Between a drone's belly shell and its deck, this part guides a chest compressor's 50 mm ram; 40 are built a year. Heights count from the shell's inner face, positions from the ram's axis. The deck's underside is at 86.8 mm, where four M4 studs at (±40, ±18) each pull up with 133 N. A bush, 55.7 mm across and 23.7 long, starts at 17 mm and takes 50 N sideways. Two 8 mm rods end at 20.3 mm, at (±37, 0). Below 17 mm a 101 mm well must stay free, whose ring is screwed on at four points of an 84 mm circle. Two 25 mm square sensors look down from 6.3 mm, at (-77, ±14). The shell hangs at (0, ±116). A plate at 33 mm leaves a 108 mm opening.

One body has to place a bush, two rods, two sensors and the shell from one axis. Printed in PA12 powder, it does so without a mould, which 40 a year would not repay. It is built upright so that the bores come out round.

The body is a tube 104 mm across with a 1 mm wall, which passes the 108 mm opening. Three hollow ribs, 112 mm across, stiffen it below that. A floor 2.5 mm thick carries the bush's seat above the well, and 13 mm bosses hold the rods' ends.

At the top, four bosses take metal inserts 8 mm long. The studs pull them up against the deck, so the load does not hang on threads in nylon. Two ribbed ears reach out to the shell's screws, and a cradle on one side holds both sensors with openings for their lenses.

CAD program (build123d, mm):

```python
"""Piston housing. The inner face of the belly shell, here called the tub, lies at z = 139.7; z points up to the deck."""

import math
from build123d import *

SHELL = 0.7  # wall after forming
TUB_ROWS = [(1.01, 286), (0.99, 236), (0.945, 200), (0.855, 176), (0.69, 157), (0.52, 145), (0.34, 139)]
BELLY_Z = TUB_ROWS[-1][1]
DECK_Z = 228
DECK_T = 1.5
HOUSING_D, HOUSING_WALL, RIB_D, RIB_LEVELS = 104, 1, 112, (143, 154, 165)
WELL_DEPTH = 17
SKIRT_Z = BELLY_Z + SHELL
FLOOR_Z = SKIRT_Z + WELL_DEPTH
RAM_D = 50
GUIDE_D, GUIDE_L = 56, 24
SENSOR_X = -77
SENSOR_Y = 14
SENSOR_Z = 146
SENSOR_W = 25
LENS_D = 14
EAR_SCREW_Y = 116
STANDOFF_X = 40
STANDOFF_Y = 18
ROD_X = 37
ROD_D = 8
ROD_Z0 = 160
ADD = Mode.ADD
CUT = Mode.SUBTRACT
UP = (Align.CENTER, Align.CENTER, Align.MIN)
SIDES = (1, -1)


def sin(degrees):
    return math.sin(math.radians(degrees))


def cos(degrees):
    return math.cos(math.radians(degrees))


def circle_of(diameter, count, first=0):
    return [(diameter / 2 * cos(first + 360 * k / count), diameter / 2 * sin(first + 360 * k / count)) for k in range(count)]


def four(x, y, about=(0, 0)):
    return [(about[0] + i * x, about[1] + j * y) for i in SIDES for j in SIDES]


def rounds(d, z0, z1, places=((0, 0),), mode=ADD, on=Plane.XY):
    """Bosses or holes of one diameter, from z0 to z1 along the normal of a plane."""
    with Locations(on), Locations(*[(x, y, min(z0, z1)) for x, y in places]):
        Cylinder(d / 2, abs(z1 - z0), align=UP, mode=mode)


def pads(w, l, z0, z1, places=((0, 0),), r=0, mode=ADD, on=Plane.XY):
    """Pads or pockets w by l with corners of radius r, from z0 to z1 along the normal of a plane."""
    with BuildSketch(on.offset(z0)) as outline:
        with Locations(*places):
            RectangleRounded(w, l, r) if r else Rectangle(w, l)
    extrude(outline.sketch, amount=z1 - z0, dir=on.z_dir, mode=mode)


def turned(profile, mode=Mode.ADD):
    """Revolves a half section of (diameter, z) about Z."""
    with BuildSketch(Plane.XZ) as half:
        Polygon(*[(d / 2, z) for d, z in profile], align=None)
    revolve(half.sketch, Axis.Z, mode=mode)


BELLY_SCREWS, EAR_SCREWS = circle_of(84, 4, 45), [(0, i * EAR_SCREW_Y) for i in SIDES]
SENSORS = [(SENSOR_X, i * SENSOR_Y) for i in SIDES]
STANDOFFS = four(STANDOFF_X, STANDOFF_Y)
RODS = [(i * ROD_X, 0) for i in SIDES]

top, inner = DECK_Z - DECK_T, HOUSING_D - 2 * HOUSING_WALL
ribs = [point for z in RIB_LEVELS for point in ((HOUSING_D, z), (RIB_D, z + 2), (RIB_D, z + 6), (HOUSING_D, z + 8))]
hollows = [point for z in RIB_LEVELS for point in ((inner, z + 1.5), (RIB_D - 3, z + 3.2), (RIB_D - 3, z + 4.8), (inner, z + 6.5))]
seat = FLOOR_Z + GUIDE_L
with BuildPart() as housing:
    turned([(inner, SKIRT_Z), (HOUSING_D, SKIRT_Z), *ribs, (HOUSING_D, top), (inner, top), *hollows[::-1]])
    turned([(GUIDE_D, FLOOR_Z), (RIB_D - 2, FLOOR_Z), (RIB_D - 2, FLOOR_Z + 2.5), (GUIDE_D + 5, FLOOR_Z + 2.5), (GUIDE_D + 5, seat + 2), (RAM_D + 2, seat + 2), (RAM_D + 2, seat), (GUIDE_D, seat)])
    for x, y in STANDOFFS:
        along = Plane.XY.rotated((0, 0, math.degrees(math.atan2(y, x))))
        pads(HOUSING_D / 2 - math.hypot(x, y) - 1, 9, top - 14, top, [((HOUSING_D / 2 + math.hypot(x, y) - 1) / 2, 0)], on=along)
    rounds(10, top - 14, top, STANDOFFS)
    rounds(5, top - 11, top, STANDOFFS, CUT)
    rounds(ROD_D + 5, FLOOR_Z, ROD_Z0 + 14, RODS)
    rounds(ROD_D + 0.2, ROD_Z0, top, RODS, CUT)
    for i in SIDES:  # ears that hold the tub
        pads(12, EAR_SCREW_Y - 45, SKIRT_Z, SKIRT_Z + 2, [(0, i * (EAR_SCREW_Y + 53) / 2)], 3)
        pads(2, EAR_SCREW_Y - 56, SKIRT_Z, SKIRT_Z + 8, [(0, i * (EAR_SCREW_Y + 55) / 2)])
    rounds(inner, SKIRT_Z, SKIRT_Z + 2, mode=CUT)
    pads(SENSOR_W + 3.6, 2 * SENSOR_Y + SENSOR_W + 3.6, SENSOR_Z - 1.5, SENSOR_Z + 6, [(SENSOR_X, 0)], 2)  # cradle of camera and rangefinder
    pads(12, 10, SENSOR_Z - 1.5, SENSOR_Z + 3, [(SENSOR_X + SENSOR_W / 2 + 5, 0)])
    pads(SENSOR_W + 0.4, SENSOR_W + 0.4, SENSOR_Z, SENSOR_Z + 6, SENSORS, mode=CUT)
    rounds(LENS_D + 1, SENSOR_Z - 2, SENSOR_Z, SENSORS, CUT)
    for z, places in ((FLOOR_Z, BELLY_SCREWS), (SKIRT_Z, EAR_SCREWS)):
        rounds(7, z, z + 10, places)
        rounds(2.3, z, z + 10, places, CUT)

result = housing.part
```
